A plastic handle housing sits in a 25 × 150 mm cut-out in a door's 1.2 mm front sheet and must be drawn tight against it from behind. Take the back of the sheet and the cut-out's centre as datum. The housing has two screw bosses, 9 mm across, for 4.2 mm tapping screws, 30 mm above and 22 mm below the centre, ending 11.3 mm behind the sheet. Between a spindle boss above and a lock pocket below, the space from 31 mm below to 39 mm above the centre is free. Pulling the handle's lever with 100 N loads the lower screw with about 100 N. The door is used indoors, and 10,000 handles are fitted a year.

A channel that straddles the cut-out reaches sound sheet on both sides with one simple bend profile. It is 1.5 mm DC01 steel, made in a progressive die and zinc plated.

The channel is 32 mm wide outside and 29 mm inside, so its legs land 2 to 3.5 mm beyond the edges of the 25 mm cut-out. At 68 mm long it fits the 70 mm between spindle boss and lock pocket.

The height matters most. From the leg ends to the inside of the web is 11.6 mm, against bosses that end at 11.3 mm. The legs therefore touch the sheet first, and the screws bend the web through the last 0.3 mm and keep the housing tight.

The holes are 4.8 mm, 52 mm apart for the two screws. A third one lies midway and takes no screw.

The model, in CadQuery:

```python
"""Clamp bracket, as it is before the screws bend it.

The origin is on the web's rear face, 13.1 mm behind the back of the sheet and 4 mm above the cut-out's centre.
Y points up and Z forward, to the sheet.
"""

import cadquery as cq

SHEET = 1.2
SCREW_BOSS_H = 12.5
BRACKET_W, BRACKET_L, BRACKET_T = 32, 68, 1.5
BRACKET_SCREWS = 52
BRACKET_HOLE_D = 4.8
CLAMP_GAP = 0.3  # the bracket's legs reach the sheet before its web meets the bosses
BRACKET_H = SCREW_BOSS_H - SHEET + BRACKET_T + CLAMP_GAP

channel = (
    cq.Workplane("XY", origin=(0, 0, BRACKET_T))
    .box(BRACKET_W - 2 * BRACKET_T, BRACKET_L, BRACKET_H - BRACKET_T, centered=(True, True, False))
    .edges("|Y and <Z")
    .fillet(BRACKET_T)
)

bracket = (
    cq.Workplane("XY")
    .box(BRACKET_W, BRACKET_L, BRACKET_H, centered=(True, True, False))
    .edges("|Y and <Z")
    .fillet(2 * BRACKET_T)
    .cut(channel)
    .copyWorkplane(cq.Workplane("XY", origin=(0, 0, BRACKET_T)))
    .rarray(1, BRACKET_SCREWS / 2, 1, 3)
    .hole(BRACKET_HOLE_D)
)

result = bracket
```
